This plate is the knob-side wall of a hand-cranked roller mill. We need 20,000 a year.

Positions are (distance to the rear of the centre line, height above the table), in mm.
- Roller bushes, 18 across: (12.6, 114) and (0, 91.8).
- A 14.1 mm gear hub passes through, its axis circling (-13.4, 113.5) at 0.7.
- M4 tie-rod ends: (±34.5, 134.7) and (±39.7, 98.5).
- Standoff tails, 9 across: (32.5, 117) and (18, 92).
- Sheet tabs: 8 x 2 at (±16, 135.5); 8 x 1 at (0, 17.5); 4 x 0.8 at (±34.6, 76.9), rising outward at 40 degrees.
- The base's top is at 11. Its M3 screws come up at ±17, 6.5 outward from your inner face, into press-in nuts with 4.2 mm shanks.

A shell cover closes the outside and needs locating all round. The hopper's edge runs from 148.6 high at the centre to 141.6 at ±41. The fixed roller pushes its bush rearward with 250 N; the standoffs return the same force. The factory presses sheet and cannot weld.

Everything here is a hole in one wall plus a foot, so one drawn sheet does it: 1.5 mm DC01, blanked, drawn, trimmed, pierced and chromed. A cast wall would need its bores machined.

The outline follows the hopper's sloping edge and is widest, about 95 mm, near the lower tie rods. A rim turned outward, 4 mm high with the sheet's thickness, stiffens the edge and gives the cover a wall to sit inside. At the bottom the rim runs on to 11.5 mm over a width of 43 mm. That is the foot, with two 4.2 mm holes for the nuts, so nothing is welded.

The hub's hole is 17 mm. With the hub 0.7 mm off centre, about 0.75 mm remains. At least 7 mm of sheet stands between the three large holes. All of them are pierced after the draw, so that forming can't shift them, and the seats of bushes and standoffs are reamed together in one jig. Slots are 0.4 mm longer than their tabs and at least 1.5 mm wide, the sheet's own thickness, which keeps the punches sturdy.

CAD program (FreeCAD, mm):

```python
"""Right plate."""

import FreeCAD as App
import Part
from FreeCAD import Vector
from math import cos, radians, sin, sqrt

BASE_T = 1.5
FOOT_H = 9.5
BASE_TOP = FOOT_H + BASE_T
BOLT_X, BOLT_Y = 52.5, 17  # four screws through the base into the side plates
CLINCH_SHANK = 4.2
M4_CLEAR = 4.5
SIDE_X = 46
ANKLE, WAIST, SHOULDER, PEAK_Z = (27, 23), (47.5, 96.5), (41, 141), 148
SIDE_CORNER = 5
PLATE_T, PLATE_RIM, PLATE_EDGE = 1.5, 4, 3
FLANGE_W = 43
FLANGE_L = 11.5
POST_TAIL = 9
ROD_HOLE = 17
TIE_D = 6
TIE_HIGH, TIE_LOW = (34.5, 134.7), (39.7, 98.5)
TIES = [(s * y, z) for y, z in (TIE_HIGH, TIE_LOW) for s in (-1, 1)]
SHEET_T = 2
TAB_W = 8
TAB_PLAY = 0.4
TOP_Z = 134.5
TOP_TAB = 16
BRIDGE_H = 7
BRIDGE_T = 1
GUARD_T = 0.8
HOOK_R = TIE_D / 2 + 0.1
GUARD_TAB = 4
GUARD_LEAN, GUARD_TUCK, GUARD_FOLD = 9, 9, 50  # the three faces, in degrees from upright
GUARD_FACES = (37.2, 16, 10.5)  # their lengths, inside
ROLLER_D = 25
BUSH_D = 18
FIXED, KNOB, THROW, FLOUR_GAP = (12.6, 114), (-13.4, 113.5), 0.7, 0.15
LOWER = (0, KNOB[1] - sqrt((ROLLER_D + FLOUR_GAP) ** 2 - (KNOB[0] + THROW) ** 2))
RIGHT_POSTS = [(32.5, 117), (18, 92)]  # to the rear of the knob


def polar(at, r, angle):
    return (at[0] + r * cos(radians(angle)), at[1] + r * sin(radians(angle)))


def flipped(points):
    return [(-y, z) for y, z in points]


GUARD_START = polar(TIE_HIGH, HOOK_R, GUARD_LEAN)
GUARD_KNEE = polar(GUARD_START, GUARD_FACES[0], GUARD_LEAN - 90)
GUARD_HEEL = polar(GUARD_KNEE, GUARD_FACES[1], -GUARD_TUCK - 90)
GUARD_END = polar(GUARD_HEEL, GUARD_FACES[2], -GUARD_FOLD - 90)
GUARD_TAB_AT = polar(polar(GUARD_END, GUARD_TAB / 2, 90 - GUARD_FOLD), GUARD_T / 2, -GUARD_FOLD)
TRAY_Z = BASE_TOP + BRIDGE_H


def bottom(shape):
    return min(shape.Faces, key=lambda face: face.CenterOfMass.z)


def side_outline(inset):
    half = [(ANKLE[0], BASE_TOP), ANKLE, WAIST, SHOULDER]
    points = [*half, (0, PEAK_Z), *flipped(half[::-1]), half[0]]
    outline = Part.makePolygon([Vector(x, y, 0) for x, y in points])
    block = Part.Face(outline).extrude(Vector(0, 0, FLANGE_L))
    corners = [edge for edge in block.Edges if edge.BoundBox.ZLength > FLANGE_L / 2]
    block = block.makeFillet(SIDE_CORNER, corners)
    face = Part.Face(bottom(block).OuterWire)
    if inset:
        face = face.makeOffset2D(-inset)
    return face


def plate_form(inset=0):
    form = side_outline(inset).extrude(Vector(0, 0, FLANGE_L - inset))
    form = form.makeFillet(PLATE_EDGE - inset, bottom(form).Edges)
    return form.translated(Vector(0, 0, inset))


def plate_holes():
    """Place and diameter of each round hole in a side plate."""
    holes = [(FIXED, BUSH_D), (LOWER, BUSH_D), (KNOB, ROD_HOLE), *[(at, M4_CLEAR) for at in TIES]]
    return holes + [(at, POST_TAIL) for at in RIGHT_POSTS]


def plate_slots():
    """Place, size and angle of each slot for a tab."""
    slots = [((s * TOP_TAB, TOP_Z + SHEET_T / 2), TAB_W, SHEET_T, 0) for s in (-1, 1)]
    slots += [((s * GUARD_TAB_AT[0], GUARD_TAB_AT[1]), GUARD_TAB, GUARD_T, s * (90 - GUARD_FOLD)) for s in (-1, 1)]
    slots += [((0, TRAY_Z - BRIDGE_T / 2), TAB_W, BRIDGE_T, 0)]
    return [(at, (length + TAB_PLAY, max(t + TAB_PLAY, PLATE_T)), angle) for at, length, t, angle in slots]


plate = plate_form().cut(plate_form(PLATE_T))

# trimmed to a low rim, except at the foot
foot = Part.makeBox(
    FLANGE_W, 4 * PLATE_T, FLANGE_L, Vector(-FLANGE_W / 2, BASE_TOP - 2 * PLATE_T, PLATE_RIM)
)
trim = Part.makeBox(2 * PEAK_Z, 2 * PEAK_Z, FLANGE_L, Vector(-PEAK_Z, 0, PLATE_RIM))
plate = plate.cut(trim.cut(foot))

for at, d in plate_holes():
    plate = plate.cut(Part.makeCylinder(d / 2, PLATE_T, Vector(at[0], at[1], 0)))

for at, size, angle in plate_slots():
    slot = Part.makeBox(size[0], size[1], PLATE_T, Vector(-size[0] / 2, -size[1] / 2, 0))
    slot.rotate(Vector(0, 0, 0), Vector(0, 0, 1), angle)
    slot.translate(Vector(at[0], at[1], 0))
    plate = plate.cut(slot)

for x in (-BOLT_Y, BOLT_Y):
    clinch = Part.makeCylinder(
        CLINCH_SHANK / 2, PLATE_T, Vector(x, BASE_TOP, BOLT_X - SIDE_X), Vector(0, 1, 0)
    )
    plate = plate.cut(clinch)

result = plate.removeSplitter()
Part.show(result)
```
